A benchtop furnace of about 72 kg stands on four corner supports, 14,400 a year, which hold its sheet-metal base 30 mm above the bench so that fingers fit under it for lifting. Measured from the base's outer corner, the underside is a flat rim from 4.5 to 36 mm in from each edge, and a bottom cover, which must come off straight downward, begins 19 mm in. On an uneven bench two supports may carry everything, so allow 400 N on each, and expect the furnace to be pushed along the bench in either direction.

The support has to fit between 4.5 and 19 mm from the edges, so I make it a thin-walled corner instead of a block. It is 1.5 mm steel DC01, laser-cut, folded and welded to the rim, then coated with the case.

Two upright walls at right angles brace each other against a push from either side. Set 5 mm in from the edges, each wall has a sole turned 12 mm inward, which ends at 17 mm and leaves the cover 2 mm to pass. Outside the bends, the two soles bear on 2 × 44.5 × 9 = 801 mm², so 400 N presses the bench with 0.5 MPa.

Each wall is 82 mm long at the top, for the weld, and slopes back to 57 mm near the floor. The soles stop short of the corner, so the folds do not run into each other.

The model, in CadQuery:

```python
"""Foot. A folded corner with two soles; origin on the floor at its outer edge."""

import cadquery as cq

FOOT_H = 30
SHEET = 1.5
RELIEF = 0.5
FOOT_TOP = 82
FOOT_SOLE = 57
FOOT_LIP = 12

bend = 2 * SHEET
start = FOOT_LIP + RELIEF


def folded(plane, width, height, length):
    """Sheet folded along the plane's two axes; the inside radius is one thickness."""
    return (
        plane.moveTo(bend, 0)
        .lineTo(width, 0)
        .lineTo(width, SHEET)
        .lineTo(bend, SHEET)
        .tangentArcPoint((SHEET, bend), relative=False)
        .lineTo(SHEET, height)
        .lineTo(0, height)
        .lineTo(0, bend)
        .tangentArcPoint((bend, 0), relative=False)
        .close()
        .extrude(length)
    )


foot = folded(cq.Workplane("XY").workplane(offset=bend), FOOT_SOLE, FOOT_SOLE, FOOT_H - bend)
for plane, way in (("XZ", -1), ("YZ", 1)):
    sole = folded(
        cq.Workplane(plane).workplane(offset=way * start), FOOT_LIP, FOOT_H, way * (FOOT_SOLE - start)
    )
    wing = (
        cq.Workplane(plane)
        .polyline([(FOOT_SOLE, bend), (FOOT_TOP, FOOT_H), (FOOT_SOLE, FOOT_H)])
        .close()
        .extrude(way * SHEET)
    )
    foot = foot.union(sole).union(wing)

result = foot
```
